Sensor cables on a melting furnace must pass its two hollow steel stands without being burnt or chafed. This part gives them a protected way, in three places per furnace.

1. In one place it crosses a stand from side to side. The outer faces of the stand's plates are 220 mm apart, and each plate has a 21.5 mm hole in line.
2. In two places it stands upright against the flat inner face of a stand.
3. Both ends take a push-in silicone bush: spigot for a 16 mm bore, 10 mm long, with a 21 mm flange. The flange must stay clear of the plate and its weld.
4. Up to three cables share it, of 5.5, 4.6 and 4.6 mm.
5. Sparks, slag splashes and radiant heat reach it; it carries only the cables' weight.

Yearly need: 180.

A standard DN15 steel pipe, 21.3 × 2.6, answers nearly every line. Its 16.1 bore takes the bush, and its wall stands splashes and can be welded to the stand. It is not sure to pass the 21.5 holes, though: such pipe may measure up to 21.8 outside, 0.3 too much. The holes in the plates must be made 22.5 before the pipe is fitted; the weld round it closes the gap. Thin electrical tube would burn through more easily, at the weld and under slag.

The length is 240: 220 across the plates and 10 beyond each face. That leaves room for a weld round the pipe and keeps the bush's flange off the plate. The same length serves the upright places, so there is one piece to saw.

S235 is enough, since there is no load to speak of, and it is painted with the frame. The ends are cut square and need no thread, because the bushes cover the edges.

CAD program (build123d, mm):

```python
"""Stand conduit."""

from build123d import *

BASE_TUBE = (200, 200, 8, 16)
TUBE = BASE_TUBE[0]
CHEEK_T = 10
BOX_Y = 745
CONDUIT = (21.3, 2.6)
CONDUIT_OUT = 10
CONDUITS = {"Platform conduit": 2 * (BOX_Y + CONDUIT_OUT), "Cross conduit": 1100, "Stand conduit": TUBE + 2 * (CHEEK_T + CONDUIT_OUT)}
X, Y, Z = Vector(1, 0, 0), Vector(0, 1, 0), Vector(0, 0, 1)
UP = (Align.CENTER, Align.CENTER, Align.MIN)


def on(at, z=Z, x=None):
    """The place at a point, with a piece's z (and x) along the given ways."""
    return Plane(origin=at, x_dir=x if x is not None else Y if abs(z.X) > 0.99 else (X - z * X.dot(z)), z_dir=z).location


size = CONDUIT
length = CONDUITS["Stand conduit"]
holes = ()

outside, wall = size
with BuildPart() as tube:
    Cylinder(outside / 2, length, align=UP)
    Cylinder(outside / 2 - wall, length, align=UP, mode=Mode.SUBTRACT)
    for way, z, d in holes:
        with Locations(on((0, 0, z), way)):
            Cylinder(d / 2, outside, align=UP, mode=Mode.SUBTRACT)

result = tube.part
```
